Each of a toy quadcopter's four rotors needs a mount that holds its motor and its shaft in mesh, 400,000 a year. With the rotor axis as origin and the body's seam as height zero, the motor (7 mm across, 20 mm long, shaft down, face at zero, a 4.6 mm pinion already on the shaft) stands 16.2 mm inboard, and that distance must hold within 0.1 mm; the 2.46 mm rotor shaft runs in two bushes of 2.5 × 5 × 2 mm, between a wheel hub that ends 1.48 mm down and a propeller hub that starts 11 mm up. The lower body offers faces 1.1 mm down, with 3.35 mm holes 16.2 mm inboard and 8.2 mm to either side, and a ledge from 15.3 mm outboard; 3 mm bosses of the upper body come down to zero over those holes and 14.8 mm outboard, its deck can steady a 7 mm column below 8.2 mm, and the rotor pulls up with 0.44 N and turns at up to 4,800 rpm with 6.4 mN·m.

The distance between motor and rotor decides whether the gears run, so both seats belong in one moulding, with the motor's seat and the tower's upper bore in the same mould half. The lower bush's seat comes from the other half, and the wheel's teeth run 2.9 mm below that bush's middle, so an offset between the halves moves them 1 + 2.9 / 10.2 = 1.28 times as far: the halves must interlock within 0.03 mm, which takes 0.04 of the 0.1 mm. ABS shrinks little and evenly.

The bushes sit at the ends of a tower 10.9 mm high, 10.2 mm between their middles. A 0.9 mm wide brace, 4.4 mm high, runs from it to each ear against rocking across the arm, and a web toward the motor keeps the centres.

Plain bores over the full length would demand tight tolerances, so crush ribs help to grip: six leave 4.94 mm for each bush, and four leave 6.95 mm for the motor, above a plain seat 3 mm high. Two slits let the motor's socket give.

Under each ear a 3.4 mm peg locates the carrier in the lower body; above it a 3.2 mm cup takes the upper body's boss, and one screw passes through both. The 1.1 mm plate ends 0.38 mm above the wheel's hub, but the lower bush stands 0.1 mm proud of it and leaves 0.28 mm.

The part in build123d (millimetres):

```python
"""Motor carrier."""

import math
from build123d import *

WALL = 0.9
DRAFT = 1
LEAD_IN = 0.3
PLAY = 0.15  # a side, between the motor and its socket, beside the ribs
GRIP_RIB, RIB_GRIP = 1, 0.06  # width of the crush ribs by which a socket grips, and how far a bush crushes them
CLEAR_D = 1.6
BOSS_D = 3
POD_SCREW_V = 8.2
CUP_D, CUP_H, PEG_D, PEG_L = BOSS_D + 0.2, 1.5, CLEAR_D + 2 * WALL, 1  # a boss of the upper shell plugs into each cup; a carrier plugs into the lower shell by two pegs
CORELESS_MOTOR_D = 7  # can diameter
MODULE = 0.4
PINION_TEETH = 9
GEAR_TEETH = 72
CENTRES = MODULE * (PINION_TEETH + GEAR_TEETH) / 2
PRESS = 0.05
BUSH_D = 5
BUSH_L = 2
BUSH_PROUD = 0.1
TOWER_D, TOWER_TOP, TOWER_BORE, BUSH_SEAT_D = 7, 10.9, 4.3, 5.1
SOCKET_H, SOCKET_SEAT, SOCKET_SLIT = 6.5, 3, 1.2
PLATE, MOTOR_SHELF_D, EAR_D, BRACE_H = 1.1, 5.2, CUP_D + 2 * WALL, 4.4
NOSE_X = 17.1
GUARD_SCREW_X = 14.8
BELOW, ABOVE = (Align.CENTER, Align.CENTER, Align.MAX), (Align.CENTER, Align.CENTER, Align.MIN)


def tan(degrees):
    return math.tan(math.radians(degrees))


def post(d, tip, root, mode=Mode.ADD):
    """A drafted boss or core pin on the current locations: d across at the height tip, growing toward root."""
    radii = (d / 2, d / 2 + abs(root - tip) * tan(DRAFT))
    with Locations((0, 0, min(tip, root))):
        return Cone(*(radii if tip < root else radii[::-1]), abs(root - tip), align=ABOVE, mode=mode)


def pin(d, z0, z1, mode=Mode.SUBTRACT):
    """A straight hole or peg on the current locations."""
    with Locations((0, 0, min(z0, z1))):
        return Cylinder(d / 2, abs(z1 - z0), align=ABOVE, mode=mode)


def lead_in(d, mouth, way):
    """The chamfer at the mouth of a bore that runs up (way 1) or down (-1) from it."""
    with Locations((0, 0, mouth + way * LEAD_IN / 2)):
        return Cone(*(d / 2 + LEAD_IN * 0.7, d / 2)[::way], LEAD_IN, mode=Mode.SUBTRACT)


def slab(length, width, z0, z1, mode=Mode.ADD):
    """A straight block on the current locations."""
    with Locations((0, 0, min(z0, z1))):
        return Box(length, width, abs(z1 - z0), align=ABOVE, mode=mode)


def drafted(length, width, tip, root):
    """A drafted block: length by width at the height tip, growing toward root."""
    grow = 2 * abs(root - tip) * tan(DRAFT)
    return Solid.make_loft([Wire.make_rect(length, width, Plane.XY.offset(tip)), Wire.make_rect(length + grow, width + grow, Plane.XY.offset(root))], ruled=True)


def ribbed_bore(d, wide, tip, root, ribs, turn=0):
    """The room of a drafted bore, wide across at the height tip, whose straight ribs leave d."""
    with BuildPart() as bore:
        post(wide, tip, root)
        with PolarLocations(0, ribs // 2, turn, 180):
            slab(2 * wide, min(GRIP_RIB, d / 4), tip, root, Mode.SUBTRACT)
        pin(d, tip, root, Mode.ADD)
    return bore.part


socket_d = CORELESS_MOTOR_D + 2 * (PLATE + PLAY)
motor_bore = ribbed_bore(CORELESS_MOTOR_D - PRESS, CORELESS_MOTOR_D + 2 * PLAY, SOCKET_SEAT, SOCKET_H, 4, 45)
bush_seats = [ribbed_bore(BUSH_D - RIB_GRIP, BUSH_SEAT_D, mouth + way * (BUSH_L - BUSH_PROUD), mouth, 6) for mouth, way in ((-PLATE, 1), (TOWER_TOP, -1))]
ear = Vector(-CENTRES, POD_SCREW_V)
braces = [Pos(ear.X / 2, side * ear.Y / 2) * Rot(0, 0, side * math.degrees(math.atan2(ear.Y, ear.X))) for side in (1, -1)]
with BuildPart() as carrier:
    with BuildSketch():
        Circle(TOWER_D / 2 + 0.6)
        with Locations(*braces):
            Rectangle(ear.length, 2 * WALL)
        with Locations((-CENTRES, 0)):
            Circle(socket_d / 2 + 0.3)
            SlotCenterToCenter(2 * POD_SCREW_V, EAR_D, rotation=90)
        with Locations(((NOSE_X - CENTRES) / 2, 0)):
            SlotOverall(NOSE_X + CENTRES, BOSS_D)
    extrude(amount=-PLATE)
    post(TOWER_D, TOWER_TOP, 0)
    chamfer(carrier.edges().group_by(Axis.Z)[-1], LEAD_IN)
    with Locations(*braces):  # a brace to each ear keeps the tower from rocking across the arm
        add(drafted(ear.length - EAR_D + WALL, WALL, BRACE_H, 0))
    with Locations((-CENTRES, 0)):
        post(socket_d, SOCKET_H, 0)
        slab(EAR_D / 2, 2 * POD_SCREW_V, 0, CUP_H)
        with GridLocations(0, 2 * POD_SCREW_V, 1, 2):  # on each ear a cup for the upper shell's boss, and under it a peg that locates the drive in the lower shell
            pin(EAR_D, 0, CUP_H, Mode.ADD)
            pin(CUP_D, 0, CUP_H)
            lead_in(CUP_D, CUP_H, -1)
            pin(PEG_D, -PLATE - PEG_L, -PLATE, Mode.ADD)
    chamfer(carrier.edges().group_by(Axis.Z)[0], 0.2)
    with Locations((-CENTRES / 2, 0)):  # web that keeps the gears' centres
        add(drafted(CENTRES - CORELESS_MOTOR_D + 1, PLATE, SOCKET_H * 0.6, 0))
    with BuildSketch(Plane.XZ):  # gusset of the nose
        Polygon((0, 0), (GUARD_SCREW_X - BOSS_D, 0), (GUARD_SCREW_X - BOSS_D, 0.6), (0, 2.4), align=None)
    extrude(amount=PLATE / 2, both=True)
    post(TOWER_BORE, TOWER_TOP, -PLATE, Mode.SUBTRACT)
    add(bush_seats, mode=Mode.SUBTRACT)
    lead_in(BUSH_D - RIB_GRIP, TOWER_TOP, -1)
    lead_in(BUSH_D - RIB_GRIP, -PLATE, 1)
    with Locations((-CENTRES, 0)):
        pin(CORELESS_MOTOR_D - PRESS, 0, SOCKET_SEAT)  # a straight seat, and above it four ribs that grip the can
        add(motor_bore, mode=Mode.SUBTRACT)
        with Locations((0, 0, SOCKET_H)):
            Cone(CORELESS_MOTOR_D / 2 - PRESS, CORELESS_MOTOR_D / 2 + LEAD_IN, 2 * LEAD_IN, align=BELOW, mode=Mode.SUBTRACT)
        pin(MOTOR_SHELF_D, -PLATE, 0)
        with Locations((0, POD_SCREW_V), (0, -POD_SCREW_V)):
            pin(CLEAR_D, -PLATE - PEG_L, 0)
        add(drafted(SOCKET_SLIT, 2 * socket_d, 2, SOCKET_H + 1), mode=Mode.SUBTRACT)  # slits let the socket grip

result = carrier.part
```
